Task: hold the camera's window on the nose of an underwater housing, for 100 m depth, without cutting into the picture. Quantity 3,000 a year.

All positions are along the axis from the back of the glass, forward negative, in mm.

- Glass: 22.5 across, 2 thick.
- Housing nose: flat seat at 0. An O-ring, 19 × 1.5, lies outside the seat in a step 1.15 deep. Behind it is an outside thread M24 × 1, full from 1.85 to 5.3, then a relief and a shoulder at 7.3.
- Window frame of the hull: leaves a round opening of 26.5, and nothing may stand further forward than −3.5.
- Camera: its pupil lies at 3.25. At least 80° must stay free across the picture, in water.

Stray light from the ring would show in the picture. The glass may have to be replaced in a workshop.

Water pressure pushes the glass onto its seat, so the ring only has to squeeze the O-ring from 1.5 to 1.15 mm and keep the glass there in air. A thin turned ring in 6061-T6 is enough: 26 mm outside, 9 mm long, with an M24 × 1 thread inside. It is anodised, then painted matt black against glare.

The ring ends at 6 mm, 1.3 mm short of the housing's shoulder, so it always clamps the glass first.

In front, a 1 mm lip overlaps the glass by 0.75 mm all round and leaves a 21 mm hole. A ray at 44° in the water crosses the lip's edge 10.1 mm from the axis, inside the 10.5 mm that is free. That passes 88°. A small chamfer opens the front edge.

A recess 22.9 mm across centres the glass with 0.2 mm of play around it.

The model, in FreeCAD:

```python
"""Lens ring."""

import FreeCAD as App
import Part
from FreeCAD import Vector

BEZEL_BACK = 6
LENS_RING_D, LENS_RING_HOLE, LENS_RING_LIP, LENS_GLASS = 26, 21, 1, (22.5, 2)
LENS_THREAD = 24


def outline(points):
    """A face through the points: in XZ it is the half section of a round piece."""
    corners = [Vector(x, 0, z) for x, z in points]
    return Part.Face(Part.makePolygon(corners + corners[:1]))


def ring_section(d, hole, lip, glass_d, glass_t, thread):
    """A ring that screws a glass onto its snout."""
    face, r, seat = -glass_t - lip, thread / 2, glass_d / 2 + 0.2
    return [(hole / 2 + 0.4, face), (d / 2 - 0.4, face), (d / 2, face + 0.4), (d / 2, BEZEL_BACK), (r, BEZEL_BACK), (r, 0.8),
            (r + 0.15, 0.8), (r + 0.15, -1.2), (seat, -1.2), (seat, -glass_t), (hole / 2, -glass_t), (hole / 2, face + 0.4)]


LENS_RING = ring_section(LENS_RING_D, LENS_RING_HOLE, LENS_RING_LIP, *LENS_GLASS, LENS_THREAD)

ring = outline(LENS_RING).revolve(Vector(0, 0, 0), Vector(0, 0, 1), 360)

result = ring
Part.show(result)
```
